- When a thumb screw is turned, this part takes a compass needle off its point and holds it against the glass. When the screw is backed off it must drop clear by its own weight.
- Datum: the dial's top face at the centre. The part lies on that face.
- A fixed pin stands at the centre, 3 mm across for the first 1 mm and 2 mm above that.
- The needle's cap has a flat underside, a ring from 3 to 5 mm across, at 4.1 mm. It meets the glass after rising 1.1 mm.
- The screw's round end, 4 mm across, pushes up 25 mm from the centre, by 1.45 mm at most.
- Beyond 31.5 mm there is only a blind pocket under a wall: 5 mm wide, 1.3 mm high, ending 34.3 mm from the centre with 1.6 mm corners.
- Nothing magnetic. 1,200 a year.

The screw moves little, but at the centre the part must rise over 4 mm to bring the cap to the glass, so it is a lever. Its tail rises to the pocket's roof and rocks there, and the eye at the centre travels several times as far as the screw.

It is one flat strip of hard phosphor bronze, laser-cut, 0.8 mm thick and 4.5 mm wide. In the 1.3 mm pocket that leaves the tail 0.5 mm to rise and tilt. The strip ends 34 mm from the centre, with 1.6 mm corners to suit the pocket's end.

The eye is 6 mm across with a 3.6 mm hole. It clears the 3 mm pin and still catches the cap's flat ring.

The cap is on the glass after about 1.2 mm of screw travel. The remaining 0.25 mm bends the strip: about 17 N at the screw, 87 N mm on a section of 0.48 mm³, or 180 MPa. Hard bronze bears about 550, so it springs back. About 3.5 N is left to hold the needle.

The part in OpenSCAD (millimetres):

```openscad
// Lifter.

$fn = 96;

STRIP_T = 0.8;
LIFTER_W = 4.5;
LIFTER_L = 34;
TAIL_R = 1.6;
EYE_D = 6;
EYE_HOLE = 3.6;

// The lifter's arm, from the centre outward.
module strip(length, width) {
    offset(r = TAIL_R)
        offset(delta = -TAIL_R)
            translate([0, -width / 2])
                square([length, width]);
}

module lifter() {
    linear_extrude(height = STRIP_T)
        difference() {
            union() {
                strip(LIFTER_L, LIFTER_W);
                circle(d = EYE_D);
            }
            circle(d = EYE_HOLE);
        }
}

lifter();
```
